Driven by a brass pinion of 12 teeth, module 0.4, 20 degrees and profile shift +0.3, this wheel turns a toy quadcopter's rotor at up to 4,800 rpm and 20 mN m, with centres 16.4 mm apart. Heights count from the shells' seam: the pinion spans -5.4 to -0.9 mm, the 2.99 mm shaft is knurled at its lower end, which lies at -6.8 mm, and a bearing above has its face at -1 mm, with an inner ring 4.4 mm across that takes 1.35 N of rotor thrust from the wheel. It runs dry in an open hole of 30.5 mm in the floor, beside a screw boss whose near side stands 14.74 mm from the rotor's axis, and 400,000 are needed yearly.

The centre distance fixes the teeth: 2 x 16.4 / 0.4 - 12 = 70. A shift of -0.3 matches the pinion's +0.3 and keeps the centres standard. The wheel is 28.6 mm across its tips, which leaves about 1 mm to the hole and nearly 0.5 mm to the screw boss, the closest thing to the teeth besides the pinion.

Acetal runs dry against brass. Tooth force is 20 / 14 = 1.4 N on a 2.5 mm face, so the stress stays near 4 MPa.

The web is 1 mm thick, midway in the face, with six holes to lighten it. The 6 mm hub reaches down to the shaft's end, which gives the press fit about 5 mm of length. Its bore is 2.92 mm, tight on the knurl.

At the top the hub steps down to 4 mm, so it rubs only on the bearing's inner ring, with 0.15 mm of gap as drawn. A ring gate at the hub's end feeds all sides alike and keeps the wheel round.

CAD program (build123d, mm):

```python
"""Main gear."""

import math
from functools import cache
from build123d import *

LEAD_IN = 0.3
BOSS_SPLIT = -1  # where the bosses of the two shells meet
MODULE = 0.4
GEAR_TEETH = 70
SHIFT, BACKLASH, PRESSURE_ANGLE = 0.3, 0.05, 20
GEAR_Z, GEAR_FACE, GEAR_WEB, GEAR_RIM_R = -4.7, 2.5, 1, 12.4
GEAR_HOLES, GEAR_HOLE_R, GEAR_HOLE_D = 6, 8, 4.2
GEAR_HUB_D, GEAR_BORE = 6, 2.92  # tight on the shaft's knurl
SHAFT_Z = -6.8
THRUST_D, END_FLOAT = 4, 0.15
BEARING_Z = (BOSS_SPLIT, 25)


def slope(degrees):
    return math.tan(math.radians(degrees))


def polar(radius, degrees):
    return Vector(radius * math.cos(math.radians(degrees)), radius * math.sin(math.radians(degrees)))


def level(z):
    return Plane.XY.offset(z)


class Round(BasePartObject):
    """A boss or core pin along Z: d across at tip, and wider toward root by its draft."""

    def __init__(self, d, tip, root, draft=0, mode=Mode.ADD):
        base = Plane((0, 0, tip), x_dir=(1, 0, 0), z_dir=(0, 0, root - tip))
        length = abs(root - tip)
        solid = Solid.make_cone(d / 2, d / 2 + length * slope(draft), length, base) if draft else Solid.make_cylinder(d / 2, length, base)
        super().__init__(Part([solid]), mode=mode)


def gear_outline(teeth, shift):
    """Involute teeth, the first on +X."""
    pressure = math.radians(PRESSURE_ANGLE)
    pitch = MODULE * teeth / 2
    base, root, tip = pitch * math.cos(pressure), pitch + MODULE * (shift - 1.25), pitch + MODULE * (shift + 1)
    thickness = MODULE * (math.pi / 2 + 2 * shift * math.tan(pressure)) - BACKLASH

    def half_angle(radius):
        angle = math.acos(min(base / radius, 1))
        return math.degrees(thickness / (2 * pitch) + math.tan(pressure) - pressure - math.tan(angle) + angle)

    start = max(base, root)
    radii = (start, (start + tip) / 2, tip)
    with BuildSketch() as outline:
        with BuildLine():
            for k in range(teeth):
                at, pitch_angle = 360 * k / teeth, 360 / teeth
                for side in (-1, 1):
                    ThreePointArc(*(polar(r, at + side * half_angle(r)) for r in radii))
                    if start > root:
                        Line(polar(root, at + side * half_angle(root)), polar(start, at + side * half_angle(start)))
                Line(polar(tip, at - half_angle(tip)), polar(tip, at + half_angle(tip)))
                Line(polar(root, at + half_angle(root)), polar(root, at + pitch_angle - half_angle(root)))
        make_face()
    return outline.sketch


@cache
def make_gear():
    web, top = GEAR_Z + (GEAR_FACE - GEAR_WEB) / 2, BEARING_Z[0] - END_FLOAT
    with BuildPart() as gear:
        with BuildSketch(level(GEAR_Z)):
            add(gear_outline(GEAR_TEETH, -SHIFT))
        extrude(amount=GEAR_FACE)
        Round(2 * GEAR_RIM_R, web, GEAR_Z, 10, Mode.SUBTRACT)
        Round(2 * GEAR_RIM_R, web + GEAR_WEB, GEAR_Z + GEAR_FACE, 10, Mode.SUBTRACT)
        Round(GEAR_HUB_D, SHAFT_Z, web, 2)
        Round(GEAR_HUB_D, top - 0.6, web, 2)
        Round(THRUST_D, top, web)
        with PolarLocations(GEAR_HOLE_R, GEAR_HOLES):
            Round(GEAR_HOLE_D, GEAR_Z, top, mode=Mode.SUBTRACT)
        Round(GEAR_BORE, SHAFT_Z, top, mode=Mode.SUBTRACT)
        Round(GEAR_BORE, top - LEAD_IN, top, 25, Mode.SUBTRACT)
    return gear.part


result = make_gear()
```
